- This part drives the hollow input of a reducer that rolls a robot's forearm.
- Datum: the input's end face. The input is 31 mm outside with a 19 mm bore, and has four M3 threads on a 25 mm circle.
- A 3 mm pitch GT belt, 6 mm wide, runs with its middle 2 mm beyond the datum. The motor's pulley has 30 teeth and side flanges; this part must turn at three quarters of its speed.
- A cable tube, up to 17 mm across, passes through the middle and turns only with the forearm.
- Toward the reducer, a wall lies 7.5 mm from the datum, with 3 mm high screw heads on a 44 mm circle. On the other side, a guard lies 10.5 mm away.
- Peak torque 1.15 N m, up to 4,700 rpm, in a closed dry housing.
- Yearly need: 6,000.

Three quarters of the speed of a 30-tooth pulley means 40 teeth, so the rim is 37.4 mm across. I turn it from 7075 aluminium, then drill it and mill the grooves.

The room along the axis is short, so the pulley is a ring that slips over the input. A socket of 31 mm, 4.5 mm deep, centres it, and its end stays 3 mm off the wall. The toothed rim is 6.6 mm wide for the 6 mm belt. It needs no flanges, because the motor's pulley guides the belt.

The bore stays at 19 mm, at least 1 mm clear of the cable tube all round. Four M3 screws go through 5.3 mm of metal, and their heads end 2.2 mm short of the guard. At 2.5 kN each they hold 4 × 2.5 kN × 0.15 × 12.5 mm = 19 N m by friction, far above 1.15, so there is no key.

The model, in build123d:

```python
"""J4 pulley."""

import math
from collections import namedtuple
from build123d import *

FOREARM = 335
PITCH = {2: 0.4, 2.5: 0.45, 3: 0.5, 4: 0.7, 5: 0.8, 6: 1, 8: 1.25}  # metric coarse
CLEAR = {2: 2.4, 2.5: 2.9, 3: 3.4, 4: 4.5, 5: 5.5, 6: 6.6, 8: 9, 10: 11}
LEAD_IN = 0.5
FIT = 0.03
Taps = namedtuple("Taps", "seats m depth through", defaults=[False])  # a seat's z points out of the metal
Holes = namedtuple("Holes", "seats d depth")
Reams = namedtuple("Reams", "seats d depth through", defaults=[False])


def polar(r, angle, at=(0, 0)):
    return at[0] + r * math.cos(math.radians(angle)), at[1] + r * math.sin(math.radians(angle))


def ring(d, n, first=0, at=(0, 0)):
    return [polar(d / 2, first + 360 * k / n, at) for k in range(n)]


def on_z(points, z, way=1):
    return [Location(Plane((u, v, z), x_dir=(1, 0, 0), z_dir=(0, 0, way))) for u, v in points]


def turned(*profile):
    """A solid of revolution about z through (radius, z) corners."""
    with BuildPart(mode=Mode.PRIVATE) as part:
        with BuildSketch(Plane.XZ):
            with BuildLine():
                Polyline(*profile, close=True)
            make_face()
        revolve(axis=Axis.Z)
    return part.part


def cutters(feature):
    if isinstance(feature, Taps):  # the thread at its major diameter; a blind tap drill goes three pitches deeper
        r, core, deep = feature.m / 2, (feature.m - PITCH[feature.m]) / 2, feature.depth + 3 * PITCH[feature.m]
        foot = [(0, -feature.depth)] if feature.through else [(core, -feature.depth), (core, -deep), (0, -deep - core * math.tan(math.radians(20)))]
        tool = turned((0, 0), (r, 0), (r, -feature.depth), *foot)
        return [seat * tool for seat in feature.seats]
    if isinstance(feature, Reams):  # the drill is 0.2 under size, and in a blind hole goes 0.5 deeper
        r, deep = feature.d / 2, feature.depth + 0.5
        foot = [(0, -feature.depth)] if feature.through else [(r - 0.1, -feature.depth), (r - 0.1, -deep), (0, -deep - (r - 0.1) * math.tan(math.radians(20)))]
        tool = turned((0, 0), (r, 0), (r, -feature.depth), *foot)
        return [seat * tool for seat in feature.seats]
    if isinstance(feature, Holes):
        tool = turned((0, 0), (feature.d / 2, 0), (feature.d / 2, -feature.depth), (0, -feature.depth))
        return [seat * tool for seat in feature.seats]
    profile, top = [(0, 0)], 0
    for d, depth in feature.steps:
        profile += [(d / 2 + LEAD_IN, -top), (d / 2, -top - LEAD_IN), (d / 2, -depth)]
        top = depth
    return [feature.seat * turned(*profile, (0, -top))]


def drill(*features):
    """Cuts tapped, reamed and plain holes and stepped bores out of the part that is being built."""
    add([tool for feature in features for tool in cutters(feature)], mode=Mode.SUBTRACT)


Gear = namedtuple("Gear", "od flange pcd n m body depth out_z out_d out_pcd out_n out_m shaft bore in_pcd in_n in_m tail nose", defaults=[0, 0])  # a hollow input stands out by its tail below, or by its nose above
J4_GEAR = Gear(80, 6, 72, 8, 3, 62, 13, 14, 54, 44, 8, 3, 31, 19, 25, 4, 3, nose=14.5)  # size 17, hollow, driven through its output
Motor = namedtuple("Motor", "flats corners length brake cap pilot pcd m shaft plate hub flange face belt teeth pitch rear_plugs", defaults=[False])
SMALL_MOTOR = Motor(46, 54, 68, 18, 12, 30, 44, 3, 8, 3, 6, 0.75, 6.5, 6, 30, 3)  # J4 to J6, 3GT belts
PITCH_LINE = {3: 0.38, 5: 0.57}  # the cords lie so far outside a pulley
GROOVE_ROOT, GROOVE_SINK, GROOVE_TIP, GROOVE_FLANK = 0.29, 0.1, 0.085, 12  # GT form, in pitches: the root's radius, its centre under the rim, the tips' radius; and the flanks' slope
Belt = namedtuple("Belt", "teeth driven motor")
J4_BELT = Belt(70, 40, SMALL_MOTOR)


def pitch_radius(teeth, pitch):
    return teeth * pitch / (2 * math.pi)


FORE_BACK = 252
J4_SEAT = FOREARM - FORE_BACK  # the J4 reducer lies on the forearm's back and faces backward: its output is screwed to the elbow's wall from behind
J4_OUTPUT = J4_SEAT - J4_GEAR.out_z
J4_PULLEY_SEAT = J4_OUTPUT - J4_GEAR.nose
J4_BELT_X = J4_PULLEY_SEAT - 2
Round = namedtuple("Round", "outside inside")  # (radius, z) corners, each from the low end up
BREAK = 0.4
PULLEY_FLOOR = 5
PULLEY_HUB = 3.2


def stepped(z, steps, way=1, lead=BREAK):
    """The corners of an outside (way 1) or a bore (way -1) through steps (diameter, up to z), with a lead-in on each proud edge."""
    corners = []
    for k, (d, top) in enumerate(steps):
        low, high = (d > 0 and (not 0 <= n < len(steps) or way * (d - steps[n][0]) > 0) for n in (k - 1, k + 1))
        corners += [(d / 2 - way * lead, z), (d / 2, z + lead)] if low else [(d / 2, z)]
        corners += [(d / 2, top - lead), (d / 2 - way * lead, top)] if high else [(d / 2, top)]
        z = top
    return corners


def spun(shape):
    return turned(*shape.outside, *shape.inside[::-1])


Drive = namedtuple("Drive", "gear belt reach")
J4_DRIVE = Drive(J4_GEAR, J4_BELT, J4_PULLEY_SEAT - J4_BELT_X)


def rim_radius(teeth, pitch):
    return pitch_radius(teeth, pitch) - PITCH_LINE[pitch]


def hollow(gear):
    return gear.tail + gear.nose > 0


def rim_span(belt, middle):
    return middle - belt.motor.belt / 2 - 0.3, middle + belt.motor.belt / 2 + 0.3


def groove_side(teeth, pitch):
    """The +y side of the groove on x: its floor, the foot and the top of its flank, and where its rounded tip runs out into the rim."""
    rim, root, tip = rim_radius(teeth, pitch), GROOVE_ROOT * pitch, GROOVE_TIP * pitch
    centre, along, square = Vector(rim - GROOVE_SINK * pitch, 0), Vector(polar(1, GROOVE_FLANK)), Vector(polar(1, GROOVE_FLANK + 90))
    beside, reach = centre + square * (root + tip), rim - tip + 0.01
    flank = along * (math.sqrt(reach ** 2 - beside.dot(square) ** 2) - beside.dot(along))
    return centre - Vector(root, 0), centre + square * root, centre + square * root + flank, (beside + flank) * (1 + tip / reach)


def grooves(teeth, pitch, low, high):
    floor, foot, top, tip = groove_side(teeth, pitch)
    with BuildSketch(mode=Mode.PRIVATE) as groove:
        with BuildLine():
            TangentArc(floor, foot, tangent=(0, 1))
            Line(foot, top)
            TangentArc(top, tip, tangent=top - foot)
            Polyline(tip, tip + Vector(1, 0), (tip.X + 1, 0))
            mirror(about=Plane.XZ)
        make_face()
    cutter = Solid.extrude(Pos(0, 0, low) * groove.face(), (0, 0, high - low))
    return [Rot(0, 0, 360 * k / teeth) * cutter for k in range(teeth)]


def pulley_shape(drive):
    gear, pitch, (low, high) = drive.gear, drive.belt.motor.pitch, rim_span(drive.belt, drive.reach)
    rim = 2 * rim_radius(drive.belt.driven, pitch)
    if hollow(gear):  # a ring on the input's end
        return Round(stepped(low - PULLEY_HUB, [(rim - pitch, low), (rim, high)], lead=0.3), stepped(low - PULLEY_HUB, [(gear.shaft, 0), (gear.bore, high)], -1, 0.3))
    return Round(stepped(-3, [(gear.bore - FIT, 0), (gear.shaft, low), (rim, high)], lead=0.3), stepped(-3, [(0, PULLEY_FLOOR), (gear.shaft - 3, high)], -1, 0.3))


def pulley_holes(drive):
    gear = drive.gear
    top = rim_span(drive.belt, drive.reach)[1] if hollow(gear) else PULLEY_FLOOR
    return Holes(on_z(ring(gear.in_pcd, gear.in_n), top), CLEAR[gear.in_m], top)


drive = J4_DRIVE

with BuildPart() as pulley:
    add(spun(pulley_shape(drive)))
    add(grooves(drive.belt.driven, drive.belt.motor.pitch, *rim_span(drive.belt, drive.reach)), mode=Mode.SUBTRACT)
    drill(pulley_holes(drive))

result = pulley.part
```
